Needed at 10,000 a year, this bracket closes over two 55 mm arm tubes at a drone's side and also carries the handle that latches the tank module. Origin: the crossing of the tube axes, with x forward, y outward and z up. The axes leave at 42° to x, fore and aft, and the tubes start 45 mm out. A half below offers M6 threads at 70 and 122 mm along each axis, 39 mm to either side. The body wall lies at y = −16 mm and leans 5.5° outward going up; behind it, cross beams take M8 bolts at x = ±52 mm, z = 38 mm. Lift pushes 4.9 kN into each beam. The handle is 132 mm wide and turns on a 10 mm shaft at y = 62, z = 49 mm, loaded with 1.2 kN. An M10 locking plunger must reach behind one end of it, 14.2 mm inward of the shaft and 28.5 mm above it.

The wall side is pushed, not pulled, so the flange can taper: about 10 mm at its root and 5.7 mm at the bolts. Ribs beside the bolts carry the push from the saddles' crowns. Two pockets core out the thick root, which would otherwise cast porous.

I die-cast it in A380, since saddles, ribs and handle lugs then come in one piece. The lugs stand 133 mm apart, which gives the handle at least 0.5 mm on each side. They are about 9 mm thick. Half of 1.2 kN on a 10 mm shaft presses them with only some 7 MPa; the thickness also gives the plunger's thread its length. One lug is extended to carry that thread.

The shaft bores are reamed after casting, so that they line up. The clamp screws pass through 6.6 mm holes. As the casting stops 1 mm above the axes, the screws grip the tubes first; heels then meet and support the ears.

The model, in build123d:

```python
"""Upper clamp."""

from collections import namedtuple
from functools import cache
from math import cos, radians, sqrt, tan
from build123d import *

def rise(run, angle):
    return run * tan(radians(angle))


def both_sides(xs, y):
    return [(x, side * y) for x in xs for side in (1, -1)]


def facing(at, normal):
    """A place whose z points along normal."""
    return Plane(at, z_dir=normal).location


FLIP = Rot(180, 0, 0)
DRAFT = 1.0
CORE_DRAFT = 2.0
HEEL_GAP, HEEL_DRAFT = 0.15, 10  # Saddles meet their tube first; then heels outside the screws meet and prop the ears
CLEARANCE = {3: 3.4, 4: 4.5, 5: 5.5, 6: 6.6, 8: 9.0}
PITCH = {3: 0.5, 4: 0.7, 5: 0.8, 6: 1.0, 8: 1.25, 10: 1.5}
TAP_DRILL = {3: 2.5, 4: 3.3, 5: 4.2, 6: 5.0, 8: 6.8, 10: 8.5}
LOCK_THREAD = 10
SWEEP, DIHEDRAL = 42, 4
TUB_DRAFT = 1.5
BEAM_X = 52
BEAM_BOLT_Z = 37
FLANGE_BOLT_Z = 34
CLAMP_OFF, CLAMP_LONG, CLAMP_WALL, CLAMP_GAP = 16, 135, 4, 1
CLAMP_EARS, CLAMP_EAR_OUT, CLAMP_EAR_HIGH, CLAMP_EAR_WIDE = (70, 122), 39, 9, 24
CLAMP_HEEL, CLAMP_HEEL_OUT = (15, 3), 44.5
FLANGE_HALF, FLANGE_HIGH, FLANGE_ROOT, FLANGE_THICK = 66, {1: 46, -1: 43}, 10, 7
CLAMP_RIBS, CLAMP_LEAN = (40, 63.5), DIHEDRAL + TUB_DRAFT
CLAMP_TIE_YS, CLAMP_TIE_THICK, CLAMP_TIE_HIGH = (22, 32), 4.8, 33
SLEEVE_D = 55
SLEEVE_WALL = 2
SLEEVE_PEG = 94
SHAFT_Y, SHAFT_Z, SHAFT_D = 62, 49, 10
HANDLE_HALF = 66
HANDLE_LUG, HANDLE_LOCK_AT = 9, (-14.2, 28.5)  # The lock's pin stands behind the shut handle and in front of the open one
VEE = [Rot(0, 0, SWEEP), Rot(0, 0, 180 - SWEEP)]
UPPER_BOLTS = [Pos(x, FLANGE_ROOT - CLAMP_OFF, 0) * Rot(DRAFT - 90, 0, 0) * Pos(0, -BEAM_BOLT_Z - 1) for x in (BEAM_X, -BEAM_X)]
LOWER_BOLTS = [Pos(x, -CLAMP_OFF, 0) * Rot(-90 - CLAMP_LEAN, 0, 0) * Pos(0, FLANGE_BOLT_Z, FLANGE_THICK) for x in (BEAM_X, -BEAM_X)]
CLAMP_SCREWS = [tuple((leg * Pos(x, y)).position)[:2] for leg in VEE for x, y in both_sides(CLAMP_EARS, CLAMP_EAR_OUT)]
HANDLE_LOCK = facing((-HANDLE_HALF - HANDLE_LUG, *HANDLE_LOCK_AT), (-1, 0, 0))
Gate = namedtuple("Gate", "at out wide deep")
CLAMP_TIP = (VEE[0] * Pos(CLAMP_EARS[1] + CLAMP_EAR_WIDE / 2 - 7, CLAMP_EAR_OUT)).position
CLAMP_GATES = {up: Gate((CLAMP_TIP.X, CLAMP_TIP.Y + 7.8, up * (CLAMP_GAP + 3)), (0, 1, 0), 8, 6) for up in (1, -1)}
ADD, CUT, KEEP = Mode.ADD, Mode.SUBTRACT, Mode.INTERSECT
STANDING, HANGING = (Align.CENTER, Align.CENTER, Align.MIN), (Align.CENTER, Align.CENTER, Align.MAX)
Bore = namedtuple("Bore", "place d depth kind", defaults=["drill"])  # runs along -z of its place; drill, ream, tap or blind tap


def tile(length, width, corner=0, at=(0, 0), turn=0):
    with BuildSketch() as sketch:
        with Locations(at):
            if corner:
                RectangleRounded(length, width, corner, rotation=turn)
            else:
                Rectangle(length, width, rotation=turn)
    return sketch.sketch


def figure(points, corner=0):
    clockwise = sum(a[0] * b[1] - a[1] * b[0] for a, b in zip(points, [*points[1:], points[0]])) < 0
    with BuildSketch() as sketch:
        Polygon(*(points[::-1] if clockwise else points), align=None)
        if corner:
            fillet(sketch.vertices(), corner)
    return sketch.sketch


def belt(*rounds):
    """The outline round circles (x, y, r), listed anticlockwise."""
    ends = []
    for (xa, ya, ra), (xb, yb, rb) in zip(rounds, [*rounds[1:], rounds[0]]):
        along = Vector(xb - xa, yb - ya)
        lean, way = (ra - rb) / along.length, along.normalized()
        out = way * lean + Vector(way.Y, -way.X) * sqrt(1 - lean * lean)
        ends.append((Vector(xa, ya) + out * ra, Vector(xb, yb) + out * rb))
    with BuildSketch() as sketch:
        with BuildLine():
            for (start, end), (onward, _) in zip(ends, [*ends[1:], ends[0]]):
                Line(start, end)
                TangentArc(end, onward, tangent=end - start)
        make_face()
    return sketch.sketch


def prism(sketch, start, end, draft=0, mode=ADD, on=Location()):
    """Extrudes a sketch from z = start to z = end of a place; with draft it narrows toward end."""
    solid = extrude(sketch, abs(end - start), dir=(0, 0, 1), taper=draft, mode=Mode.PRIVATE).solid()
    solid = solid.mirror(Plane.XY) if end < start else solid
    add(solid.moved(on * Pos(0, 0, start)), mode=mode)


def posts(d, spots, start, end, draft=0, mode=ADD, on=Location()):
    """Round bosses or cored holes, d across at start."""
    high, tip = abs(end - start), d / 2 - rise(abs(end - start), draft)
    with Locations(*[on * Pos(*spot, start) * (FLIP if end < start else Location()) for spot in spots]):
        if draft:
            Cone(d / 2, tip, high, align=STANDING, mode=mode)
        else:
            Cylinder(d / 2, high, align=STANDING, mode=mode)


def post(d, start, end, draft=0, mode=ADD, on=Location()):
    posts(d, [(0, 0)], start, end, draft, mode, on)


def turned(profile, mode=ADD, on=Location(), corner=0):
    """Revolves an outline of (r, z) about z of a place."""
    add(revolve(Plane.XZ * figure(profile, corner), Axis.Z, mode=Mode.PRIVATE).moved(on), mode=mode)


def gate_land(gate, back=1.2, pull=(0, 0, 1)):
    prism(tile(gate.deep, gate.wide), -back, 0, on=Plane(gate.at, pull, gate.out).location)


def drill(bores):
    for size in dict.fromkeys((bore.d, bore.depth) for bore in bores):
        with Locations(*[bore.place for bore in bores if (bore.d, bore.depth) == size]):
            Cylinder(size[0] / 2, size[1], align=HANGING, mode=CUT)
    for bore in bores:
        if bore.kind == "blind tap":
            r, depth = TAP_DRILL[bore.d] / 2, bore.depth + 3 * PITCH[bore.d]
            turned([(0, 0), (r, 0), (r, -depth), (0, -depth - 0.6 * r)], CUT, bore.place)


def bores(spots, z, d, depth, kind="drill", on=Location()):
    return [Bore(on * Pos(*spot, z), d, depth, kind) for spot in spots]


ALONG_X, ALONG_Y = Plane.YZ.location, Plane.XZ.location  # sketches in (y, z), rising to +x; in (x, z), rising to -y


def vee(d, length):
    """Two rounds that meet at the crotch, along the arms of one side; their ends lean for draft."""
    with BuildPart() as part:
        post(d, -60, length + 1, on=VEE[0] * ALONG_X)
        lean = rise(d, CORE_DRAFT)
        prism(figure([(-70, -d), (length - lean, -d), (length, 0), (length - lean, d), (-70, d)]), -d, d, mode=KEEP, on=VEE[0] * ALONG_Y)
        split(bisect_by=Plane.YZ)
        mirror(about=Plane.YZ)
    return part.part


def clamp_wall_y(z):
    return rise(z, CLAMP_LEAN) - CLAMP_OFF


def clamp_gusset(x, up):
    """A rib from the flange, beside a bolt, to the crown of a saddle."""
    reach, high = rise(abs(x), SWEEP), up * (FLANGE_HIGH[up] - 2)
    with BuildPart() as rib:
        prism(figure([(-30, 0), (reach, 0), (reach - 1, up * (SLEEVE_D / 2 + 2)), (-6, high), (-30, high)]), x - 4, x + 4, on=ALONG_X)
        prism(tile(4.4, 200, 0, (x, 0)), 0, up * FLANGE_HIGH[up], DRAFT, KEEP)
    return rib.part


@cache
def clamp_casting(up):
    """One half of an arm clamp: up is 1 for the upper, -1 for the lower."""
    gap, top = up * CLAMP_GAP, up * FLANGE_HIGH[up]
    if up > 0:
        face = [(FLANGE_ROOT - CLAMP_OFF - rise(z, DRAFT), z) for z in (0, top)]
    else:
        face = [(clamp_wall_y(z) + FLANGE_THICK / cos(radians(CLAMP_LEAN)), z) for z in (0, top)]
    with BuildPart() as clamp:
        prism(figure([(-40, 0), *face, (-40, top)]), -FLANGE_HALF - 1, FLANGE_HALF + 1, on=ALONG_X)
        prism(tile(2 * FLANGE_HALF, 100), 0, top, DRAFT, KEEP)
        add(vee(SLEEVE_D + 2 * CLAMP_WALL, CLAMP_LONG))
        for way in (1, -1):
            reach = rise(FLANGE_HALF - 2, SWEEP)
            prism(figure([(0, -30), (way * (FLANGE_HALF - 2), -30), (way * (FLANGE_HALF - 2), reach), (0, 0)]), 0, up * CLAMP_WALL)
            for x in CLAMP_RIBS:
                add(clamp_gusset(way * x, up))
        for leg in VEE:
            for spot in both_sides(CLAMP_EARS, CLAMP_EAR_OUT - 8):
                prism(tile(CLAMP_EAR_WIDE, 31, 7, spot), 0, gap + up * CLAMP_EAR_HIGH, CORE_DRAFT, on=leg)
        if up > 0:
            for way in (1, -1):
                add(handle_lug(way < 0).moved(Pos(way * (HANDLE_HALF + 0.5 + HANDLE_LUG / 2), SHAFT_Y, SHAFT_Z)))
                prism(tile(26, 4, 1.5, (way * 48, 5.5 - CLAMP_OFF)), 0, 18, CORE_DRAFT, CUT)  # Cores out the flange's root
        else:
            for y in CLAMP_TIE_YS:  # Webs across the crotch tie the saddles, which the lift pulls apart
                prism(tile(2 * CLAMP_RIBS[0], CLAMP_TIE_THICK, 0, (0, y)), 0, -CLAMP_TIE_HIGH, DRAFT)
        gate_land(CLAMP_GATES[up], 3)
        add(vee(SLEEVE_D, CLAMP_LONG + 10), mode=CUT)
        split(bisect_by=Plane((0, 0, gap), z_dir=(0, 0, up)))
        split(bisect_by=Plane((0, -CLAMP_OFF, 0), z_dir=(0, 1, -rise(1, CLAMP_LEAN))))
        for leg in VEE:
            for spot in both_sides(CLAMP_EARS, CLAMP_HEEL_OUT):
                prism(tile(*CLAMP_HEEL, 1.2, spot), gap, up * HEEL_GAP / 2, HEEL_DRAFT, on=leg)
        if up < 0:
            for leg in VEE:  # Pegs clock the sleeves
                posts(5.9, [(SLEEVE_PEG, 0)], -SLEEVE_D / 2 - 1, -SLEEVE_D / 2 + SLEEVE_WALL, 3, on=leg)
    return clamp.part


def handle_lug(with_lock):
    back = [(*HANDLE_LOCK_AT, LOCK_THREAD), (HANDLE_LOCK_AT[0] - LOCK_THREAD, -27, 1)] if with_lock else [(-13, -27, 1)]
    with BuildPart() as lug:
        prism(belt((0, 0, 11), *back, (13, -27, 1)), -HANDLE_LUG, HANDLE_LUG, on=ALONG_X)
        prism(tile(HANDLE_LUG + 2 * rise(18, DRAFT), 80), -30, 42, DRAFT, KEEP)
    return lug.part


def clamp_bores(up):
    if up < 0:
        return bores(CLAMP_SCREWS, -CLAMP_GAP, 6, CLAMP_EAR_HIGH,
                     "tap") + [Bore(bolt * Pos(0, 0, -FLANGE_THICK) * FLIP, CLEARANCE[8], FLANGE_THICK + 1) for bolt in LOWER_BOLTS]
    lugs = [Bore(facing((way * (HANDLE_HALF + HANDLE_LUG + 1), SHAFT_Y, SHAFT_Z), (way, 0, 0)), SHAFT_D, HANDLE_LUG + 2, "ream") for way in (1, -1)]
    lugs.append(Bore(Pos(0, SHAFT_Y, SHAFT_Z) * HANDLE_LOCK, LOCK_THREAD, HANDLE_LUG, "tap"))
    return bores(CLAMP_SCREWS, CLAMP_GAP + CLAMP_EAR_HIGH, CLEARANCE[6], CLAMP_EAR_HIGH) + lugs + [Bore(bolt * Pos(0, 0, -7) * FLIP, CLEARANCE[8], 8)
                                                                                                   for bolt in UPPER_BOLTS]


up = 1

with BuildPart() as clamp:
    add(clamp_casting(up))
    drill(clamp_bores(up))

result = clamp.part
```
